This part holds a small roller just off the floor, behind a mobile robot's drive wheels. If the robot tilts backward while reversing, the roller lands and stops it.

- Datum: roller axis at y = 0, floor at z = 0.
- Roller: axis at z = 45, diameter 40, M10 stud. Its tyre's middle stands 13 mm outboard of its seat, and it must lie under the beam.
- Beam: steel box, its flat inner face in the plane of the roller's seat, from z = 179 to 279; it ends 35 mm behind the roller axis.
- Load: 1,200 N upward on the roller, rarely.
- Mortar, water and knocks.
- 400 a year.

A rare load and a flat beam face call for the simplest bracket: a flat plate, lasered from 5 mm S235 and welded on.

It laps the beam by 50 mm, up to z = 229. There it is 60 mm wide, and it tapers to 32 mm at the foot, where only the stud needs metal. The lower corners are rounded to 12 mm, and the bottom edge stays 31 mm off the floor, above the roller's lowest point.

The tyre stands 15.5 mm from the plate's middle, so the load bends it with 1,200 × 15.5 = 18,600 N mm. Beside the 10.2 mm stud hole, 23.8 × 5 mm of steel remains, with a modulus of 99 mm³. That gives 188 MPa, against a yield of 235. It will do for a catch, but not for being dragged sideways on the roller.

CAD program (build123d, mm):

```python
"""Anti-tip plate. y runs rearward from the robot's front, so the roller's axis is at y = 675 here, not 0; z is up from the floor, and x = 0 is the plate's middle."""

import math
from build123d import *

RIGHT = (1, 0, 0)
REAR = (0, 1, 0)
UP = (0, 0, 1)
CUT = Mode.SUBTRACT
DECK_Z = 284
DECK_T = 5
DECK_UNDER = DECK_Z - DECK_T
BEAM_H = 100
TIP_AT, TIP_T = (675, 45), 5  # y, z of the anti-tip rollers, which meet the floor at 7.7 degrees of tilt


def at(point, way=UP, x=None):
    """A place whose z points along way."""
    return Plane(Vector(point), x_dir=x, z_dir=way).location


def outline(points, plane=Plane.XY):
    """A face through (u, v) or (u, v, corner radius)."""
    face = Face(Wire.make_polygon([(p[0], p[1], 0) for p in points]))
    for u, v, r in (p for p in points if len(p) > 2):
        face = face.fillet_2d(r, [min(face.vertices(), key=lambda c: math.dist((c.X, c.Y), (u, v)))])
    return face.moved(plane.location)


def pad(points, axis, span, mode=Mode.ADD):
    """Extrudes an outline along an axis from span[0] to span[1]. Its points are (x, y) along Z, (y, z) along X and (x, z) along Y."""
    plane, way = {"Z": (Plane.XY.offset(span[0]), UP), "X": (Plane.YZ.offset(span[0]), RIGHT), "Y": (Plane.XZ.offset(-span[0]), REAR)}[axis]
    extrude(outline(points, plane), span[1] - span[0], dir=way, mode=mode)


def rounds(points, way, d, length, mode=Mode.ADD):
    with Locations(*[at(p, way) for p in points]):
        Cylinder(d / 2, length, align=(Align.CENTER, Align.CENTER, Align.MIN), mode=mode)


def holes(points, way, d, depth):
    rounds(points, way, d, depth, CUT)


(y, z), top = TIP_AT, DECK_UNDER - BEAM_H / 2
with BuildPart() as plate:
    pad([(y - 35, top, 4), (y + 25, top, 4), (y + 16, z - 14, 12), (y - 16, z - 14, 12)], "X", (-TIP_T / 2, TIP_T / 2))
    holes([(-TIP_T / 2, y, z)], RIGHT, 10.2, TIP_T)

result = plate.part
```
